A plate in the belly of a small aircraft's pod carries the main landing gear. This cross-member closes the plate's rear edge and leads its load into the pod's sides.

Heights run from the plate's underside, widths from the middle plane.

1. The plate is 6 mm thick and 110 mm wide, and butts against the front face.
2. The pod's inside has its floor 5 mm below the datum and its sides 78 mm out, with rounded corners between. On the left, from 29 to 46 mm up, a bulge takes the side about 1 mm further out. A small ledge in the pod stops the rear face.
3. A hard landing puts 410 N upward into this member, through screws 40 mm either side of the middle.
4. Leads and hoses to the engine cross from about 120 mm up.
5. It gets wet with petrol. The pod has no drain over the plate; the nearest one aft is in the floor, 20 mm behind this member. 60 are needed a year.

The load enters near the middle and must leave through the sides, so the part is a U: a deep beam below and two arms that give glue length on the flanks.

Birch plywood 3 mm thick, laser cut and sealed against fuel, follows the pod's curve without tooling and bonds well to the plate's edge. At the flanks the outline leaves 0.15 mm for glue at the rear face, 0.5 mm at the front, as the pod narrows aft, and up to 1.3 mm at the bulge; thickened epoxy fills these gaps.

The beam is about 37 mm deep in the middle. With 205 N at each pair of screws, 38 mm from the flank, the bending is 205 x 38 = 7,800 N mm; over 3 x 37² / 6 = 680 mm³, less 7% for the drain hole, that is 12 MPa, low for birch plywood.

The arms are about 20 mm wide and end 110 mm above the datum, under the leads. The opening has corners of 30 mm radius, so the load turns from beam to arm without a sharp notch.

Without a drain hole, the beam dams the belly: it stands 26 mm above the plate's top, so petrol that leaks from the hoses pools on the plate. A 5 mm hole in the middle, centred 9 mm above the datum, lets the petrol run aft to the drain; the hole's edge is sealed like the rest. The hole begins 0.5 mm above the plate's top, clear of the glue joint, and what stands lower stays until it dries.

CAD program (build123d, mm):

```python
"""Rear gear former. With the former at the plate's front edge, it leads the gear plate's load into the flanks.

It lies on XY with its height along y: the plate's underside is at y = 258, and the front face at z = 1.5.
"""

import math
from bisect import bisect
from build123d import *

POD_WALL = 1.2
BOND = 0.15  # glue line
PLY = 3
POD = [
    (5, 1, 333, 334, 335, 1.0),
    (25, 35, 288, 334, 387, 1.0),
    (70, 57, 266, 336, 427, 1.0),
    (130, 74, 255, 340, 459, 1.0),
    (210, 87, 248, 346, 485, 0.95),
    (310, 97, 245, 354, 497, 0.85),
    (410, 102, 245, 362, 498, 0.72),
    (510, 102, 245, 372, 495, 0.62),
    (604, 102, 245, 388, 490, 0.54),
    (650, 99, 246, 430, 494, 0.5),
    (682, 96, 247, 470, 499, 0.48),
    (705, 94, 248, 493, 503, 0.47),
    (752, 92, 249, 508, 512, 0.45),
    (910, 86, 252, 497, 502, 0.45),
    (1017, 75, 252, 476, 493, 0.55),
    (1095, 67, 252, 455, 484, 0.7),
]
NOSE = POD[0][0]
GEAR_PAD_TOP, GEAR_PLATE_END = 258, 977
REAR_FORMER_TOP = GEAR_PAD_TOP + 110
DRAIN_D, DRAIN_Z = 5, GEAR_PAD_TOP + 9  # just above the plate's top


def pod_row(y):
    """The pod's sizes at y, on curves through the rows that never overshoot them."""
    us = [math.sqrt(row[0] - NOSE) for row in POD]
    u = math.sqrt(max(y - NOSE, 0))
    k = min(bisect(us, u), len(us) - 1) - 1
    h, t, sizes = us[k + 1] - us[k], (u - us[k]) / (us[k + 1] - us[k]), []
    for column in list(zip(*POD))[1:]:
        rates = [(b - a) / (q - p) for a, b, p, q in zip(column, column[1:], us, us[1:])]
        slopes = [rates[0], *(2 * p * q / (p + q) if p * q > 0 else 0 for p, q in zip(rates, rates[1:])), rates[-1]]
        sizes.append((1 + 2 * t) * (1 - t) ** 2 * column[k] + t * t * (3 - 2 * t) * column[k + 1] + h * t * (1 - t) * ((1 - t) * slopes[k] - t * slopes[k + 1]))
    return sizes


def pod_sizes(y, inset=0):
    half, belly, shoulder, crown, bilge = pod_row(y)
    walls = [inset * math.hypot(1, (b - a) / 2) for a, b in zip(pod_row(y - 1), pod_row(y + 1))]
    squareness = max(1 - (crown - shoulder) / half, 0) ** 2
    return half - walls[0], belly + walls[1], shoulder - walls[2] * squareness, crown - walls[3], bilge


def pod_outline(half, belly, shoulder, crown, bilge):
    """A cross-section of the pod, lying on XY."""
    r, h, edges = bilge * half, bilge * min(shoulder - belly, half), []
    flank = [(0, belly), (half - 0.6 * r, belly), (half - 0.15 * r, belly + 0.08 * h), (half, belly + 0.4 * h), (half, belly + 0.7 * h), (half, shoulder)]
    deck = [(half, shoulder), (half, shoulder + 0.55 * (crown - shoulder)), (0.55 * half, crown), (0, crown)]
    for points, side in ((flank, 1), (deck, 1), (deck[::-1], -1), (flank[::-1], -1)):
        edges.append(Edge.make_bezier(*[(side * x, z, 0) for x, z in points]))
    return Wire(edges)


FORMER_GAP = POD_WALL + BOND


def former_sizes(y, thick, inset=0):
    """The least section of the pod over a former's thickness."""
    a, b = pod_sizes(y, FORMER_GAP + inset), pod_sizes(y + thick, FORMER_GAP + inset)
    return min(a[0], b[0]), max(a[1], b[1]), min(a[2], b[2]), min(a[3], b[3]), max(a[4], b[4])


def former_face(y, thick, top, inset=0):
    return Face(pod_outline(*former_sizes(y, thick, inset))) & Pos(0, top - 200) * Face.make_rect(300, 400)


with BuildPart() as former:
    with BuildSketch():
        add(former_face(GEAR_PLATE_END, PLY, REAR_FORMER_TOP))
        with Locations((0, REAR_FORMER_TOP)):
            RectangleRounded(116, 156, 30, mode=Mode.SUBTRACT)
        with Locations((0, DRAIN_Z)):
            Circle(DRAIN_D / 2, mode=Mode.SUBTRACT)  # petrol runs aft through it, off the plate
    extrude(amount=PLY / 2, both=True)

result = former.part
```
